A breaker's main shaft, 30 mm thick, carries two levers. One is pulled by the opening spring; the other strikes a buffer that stops the shaft. One design should serve both.

Sizes in mm, from the shaft's axis and the arm's mid-plane.
- The shaft swings 44 degrees, half above and half below level.
- It has an 8 cross hole for each lever, 12 beside the mid-plane and square to the arm.
- Spring lever: a 12 post at radius 60 takes 790 N; a 12 pin at radius 38 pushes a sliding bolt, whose face runs 6.5 beside the mid-plane.
- Buffer lever: a 12 post at radius 60 drives a switch.
- The buffer stands upright above the arm, 55.5 from the shaft. Its flat cap is 13.6 across, and it absorbs an estimated 34 J over 25. The lever must push squarely on that flat.
- 10,000 operations; 3000 levers a year.

The buffer sets the hardest task. It pushes back with 34 J / 25 mm = 1.4 kN on average, on a rounded nose of radius 12 and width 12. The contact pressure is 0.418 x √(1360 x 210,000 / (12 x 12)) = 590 MPa. Mild steel would dent at that, so I chose 42CrMo4.

The nose's centre lies 5 to the buffer's side of the outer hole. It meets the cap when the arm is nearly level. Without it, the cap would land on the arm's sloping flank and be pushed askew.

A thick hub with a thin arm wastes much metal if milled from solid. Investment casting gives the shape, and only the holes are machined.

- **Arm 12 thick:** it holds pressed pins over one diameter and clears the sliding bolt by 0.5.
- **Hub 44 across, 36 long:** the cross hole has 2 of metal on either side, toward the arm and toward the hub's end.
- **Holes at 38 and 60 in every lever:** one casting serves both places.

The model, in build123d:

```python
"""Shaft lever. z = 0 is the arm's mid-plane. The arm points to +x and is drawn upside down: the buffer above it lies toward -y."""

import math
from build123d import *

def polar(radius, angle):
    return Vector(radius, 0).rotate(Axis.Z, angle)


def bearing_of(way):
    return math.degrees(math.atan2(way.Y, way.X))


def knee(start, first, end, second, side):
    """Where two links meet that hang from start and end; side 1 is left of the line between them."""
    span = (end - start).length
    return start + polar(first, bearing_of(end - start) + side * math.degrees(math.acos((first**2 + span**2 - second**2) / (2 * first * span))))


POLE_Y = 303
CONTACT_GAP = 11
WIPE = 3.5
MAIN, LEVER_PIVOT = Vector(142, 165), Vector(237, 83)
MAIN_D = 30
HUB_D = 44
HUB_L = 36
HUB_PIN = 12
HUB_PIN_D = 8
PIN_D = 12
EYE_R = 12
EYE_BUSH_D = 14
LEVER_T = 12
CRANK_R, TOGGLE_L, LEVER_FRONT = 36, 58, 100
LEVER_REAR = POLE_Y - LEVER_PIVOT.X
LEVER_TILT = math.degrees(math.atan((CONTACT_GAP + WIPE) / 2 / LEVER_REAR))
LEVER_PIN = LEVER_PIVOT + polar(LEVER_FRONT, 180 + LEVER_TILT)
CRANK_PIN = knee(MAIN, CRANK_R, LEVER_PIN, TOGGLE_L, -1)
CRANK_ANGLE = bearing_of(CRANK_PIN - MAIN)
SWING = CRANK_ANGLE - bearing_of(knee(MAIN, CRANK_R, LEVER_PIVOT + polar(LEVER_FRONT, 180 - LEVER_TILT), TOGGLE_L, -1) - MAIN)
ROCKER_R = 46
ARM_ANGLE = 180 + SWING / 2
SHAFT_LEVER_R = 60
STRIKER = Vector(SHAFT_LEVER_R, -5)  # the centre of the shaft lever's round nose, which meets the buffer's cap squarely
BOLT_R = 38
CUT = Mode.SUBTRACT
UP = (0, 0, 1)


def web(start, start_r, end, end_r):
    """Two eyes and the tangents between them."""
    start, end = Vector(start), Vector(end)
    way, spread = bearing_of(end - start), math.degrees(math.acos((start_r - end_r) / (end - start).length))
    with BuildSketch() as sketch:
        with BuildLine():
            first = ThreePointArc(start + polar(start_r, way + spread), start - polar(start_r, way), start + polar(start_r, way - spread))
            second = ThreePointArc(end + polar(end_r, way - spread), end + polar(end_r, way), end + polar(end_r, way + spread))
            Line(first @ 1, second @ 0)
            Line(second @ 1, first @ 0)
        make_face()
    return sketch.sketch


def rounds(diameter, *centres):
    with BuildSketch() as sketch:
        with Locations(*(centres or [(0, 0)])):
            Circle(diameter / 2)
    return sketch.sketch


def along_z(sketch, start, end, mode=Mode.ADD):
    """Extrudes a sketch in (x, y)."""
    extrude(Plane.XY.offset(start) * sketch, end - start, dir=UP, mode=mode)


def blend(casting, radius):
    """Fillets the inside corners."""
    fillet([edge for edge in casting.edges() if sum(edge in face.edges() for face in casting.faces()) == 2 and is_hollow(casting.part, edge)], radius)


def is_hollow(part, edge):
    first, second = (face.normal_at(edge @ 0.5) for face in part.faces() if edge in face.edges())
    return first.dot(second) < 0.9 and part.is_inside(edge @ 0.5 + (first - second) * 0.1)


def cross_hole(diameter, z, angle=0):
    """Drills for a cross pin, square to the arm that points at that angle."""
    extrude(Rot(0, 0, angle) * (Plane.XZ * rounds(diameter, (0, z))), HUB_D / 2 + 0.5, both=True, mode=CUT)


CRANK_EYES = {"Pole crank": [Vector(CRANK_R, 0)], "Drive crank": [Vector(CRANK_R, 0), polar(ROCKER_R, ARM_ANGLE - CRANK_ANGLE)], "Shaft lever": [Vector(SHAFT_LEVER_R, 0)]}
CRANK_HOLES = {**{name: (EYE_BUSH_D, *eyes) for name, eyes in CRANK_EYES.items()}, "Shaft lever": (PIN_D, Vector(SHAFT_LEVER_R, 0), Vector(BOLT_R, 0))}  # diameter and places


def crank_body(name):
    with BuildPart() as crank:
        Cylinder(HUB_D / 2, HUB_L)
        for eye in CRANK_EYES[name]:
            along_z(web((0, 0), HUB_D / 2 + 1.6, eye, EYE_R), -LEVER_T / 2, LEVER_T / 2)
        if name == "Shaft lever":
            along_z(web((SHAFT_LEVER_R, 0), EYE_R, STRIKER, EYE_R), -LEVER_T / 2, LEVER_T / 2)
        blend(crank, 1.5)
    return crank.part


name = "Shaft lever"

with BuildPart() as crank:
    add(crank_body(name))
    along_z(rounds(*CRANK_HOLES[name]), -LEVER_T, LEVER_T, CUT)
    Hole(MAIN_D / 2)
    cross_hole(HUB_PIN_D, HUB_PIN)

result = crank.part
```
